In a robot hand, a turning screw moves this rod, and the rod pulls a finger closed. Distances are below the link pin's axis with the finger open.
- Guide: reamed 8 mm bore, its floor at 43.5.
- Travel: 15.7 mm down. It should stop 0.4 mm beyond either end.
- Steel screw on the same axis: 4 mm, lead 1 mm, tip at 23.2.
- A fixed 2 mm dowel crosses the bore at 19.4, its centre 3.55 mm off the axis; it may serve as key and stop.
- Link: 2.5 mm thick, eye radius 2.1, on a 2 mm pin.
- In the thumb, the end enters a fork 5.3 mm wide.
- Loads: 590 N pull at rest in the closed position; 76 N pull moving; 136 N push in the thumb.
- Greased; 6,000 a year.

Free-cutting brass runs well on a steel screw and turns quickly, which suits 6,000 a year. The fork and flat are milled afterwards.

Length follows from the stop: 43.5 - 15.7 - 0.4 = 27.4 mm below the pin. The body is 7.94 mm across. Its thread is 21.2 mm deep: 4.2 mm is engaged when open, and the screw's tip stays 1.3 mm inside the thread's end when closed.

A flat 2.5 mm from the axis clears the dowel by 0.05 mm and stops the rod turning. It ends 20.8 mm below the pin, so its step meets the dowel 0.4 mm past open. Only 0.5 mm of wall remains between flat and thread.

The head is 5.2 mm wide with a 2.7 mm slot. Beside the pin hole its cheeks carry 590 N / 7.5 mm² = 79 MPa.

The model, in build123d:

```python
"""Nut rod."""

from collections import namedtuple
from build123d import *

X, Y, Z = Vector(1, 0, 0), Vector(0, 1, 0), Vector(0, 0, 1)
FAR = 150  # longer than any piece
PITCH = {1.6: 0.35, 2: 0.4, 2.5: 0.45, 3: 0.5, 4: 1, 10: 1}  # 4 x 1 is the lead screws' thread
LEAD_IN = 0.3
FORK_PIN = (-9.5, -12)
OVER_TRAVEL = 0.4
PIN_D = 2
LINK_W = 5.2
FORK_SLOT = 2.7
ROD_D, ROD_PLAY, ROD_L, ROD_SQUARE, ROD_DEEP, ROD_CORNER, FORK_R, FORK_FLOOR, ROD_THREAD = 8, 0.06, 27.4, 10.5, 5, 2, 2.4, 4.2, 21.2
GUIDE_Z = -31.4
SCREW_D = 4
FRONT = Plane((0, 0, 0), X, -Y)  # sketches in x and z


def outline(*corners):
    """A face through corners (a, b) or (a, b, radius)."""
    with BuildSketch() as sketch:
        Polygon(*[c[:2] for c in corners], align=None)
        for c in corners:
            if len(c) > 2:
                fillet(sketch.vertices().sort_by_distance(c[:2])[0], c[2])
    return sketch.sketch


def block(x, y, z):
    return Solid.make_box(x[1] - x[0], y[1] - y[0], z[1] - z[0], Plane((x[0], y[0], z[0])))


def across(face, width, draft=0):
    """A side view (y, z), drawn out evenly along x."""
    with BuildPart() as part:
        extrude(Plane.YZ * face, amount=width / 2, both=True, taper=draft)
    return part.part


def turned(*profile):
    """A solid about z from its half section (radius, z)."""
    with BuildPart() as part:
        revolve(FRONT * outline(*profile), Axis.Z)
    return part.part


Bore = namedtuple("Bore", "at along d depth sink thread thread_depth reamed flat", defaults=(0, 0, 0, False, False))


def pivot(at, width, d=PIN_D, side=1):
    """A reamed pin hole along x, with a lead-in on the side that its pin comes from."""
    return Bore(Vector(side * width / 2, *at), -side * X, d, width + 1, round(d, 1) + 2 * LEAD_IN, reamed=True)


def drilled(bores):
    """The room of these holes, with their countersinks, threads and drill points."""
    rooms = []
    for b in bores:
        mouth = b.thread or b.d
        wall = [(b.sink / 2, 0.5), (b.sink / 2, 0), (mouth / 2, (mouth - b.sink) / 2)] if b.sink else [(mouth / 2, 0.5)]
        wall += [(mouth / 2, -b.thread_depth), (b.d / 2, -b.thread_depth)] if b.thread else []
        room = turned((0, 0.5), *wall, (b.d / 2, -b.depth), (0, -b.depth - (0 if b.flat else 0.3 * b.d)))
        rooms.append(Plane(b.at, z_dir=-b.along).location * room)
    return rooms


def cut(*rooms):
    for room in rooms:
        add(room, mode=Mode.SUBTRACT)


FLAT_END = GUIDE_Z - FORK_PIN[1] - PIN_D / 2 - OVER_TRAVEL


def rod_holes():
    return [pivot((0, 0), LINK_W)]


ROD_NUT = Bore(Vector(0, 0, -ROD_L), Z, SCREW_D - PITCH[SCREW_D], ROD_THREAD + 1.5 * PITCH[SCREW_D], SCREW_D + 0.4, SCREW_D, ROD_THREAD, flat=True)

r = (ROD_D - ROD_PLAY) / 2
with BuildPart() as rod:
    add(turned((0, -ROD_L), (r - 0.3, -ROD_L), (r, 0.3 - ROD_L), (r, FORK_R), (0, FORK_R)))
    head = across(outline((-ROD_DEEP / 2, -FAR), (ROD_DEEP / 2, -FAR), (ROD_DEEP / 2, FORK_R, ROD_CORNER), (-ROD_DEEP / 2, FORK_R, ROD_CORNER)), LINK_W)
    cut(block((-FAR, FAR), (-FAR, FAR), (-ROD_SQUARE, FAR)) - head, block((-FORK_SLOT / 2, FORK_SLOT / 2), (-FAR, FAR), (-FORK_FLOOR, FAR)))
    cut(across(outline((ROD_DEEP / 2, 0), (ROD_DEEP / 2, FLAT_END, PIN_D / 2), (ROD_D, FLAT_END), (ROD_D, 0)), FAR))  # the guide pin keys it over the whole stroke, and stops it
    cut(*drilled([ROD_NUT, *rod_holes()]))

result = rod.part
```
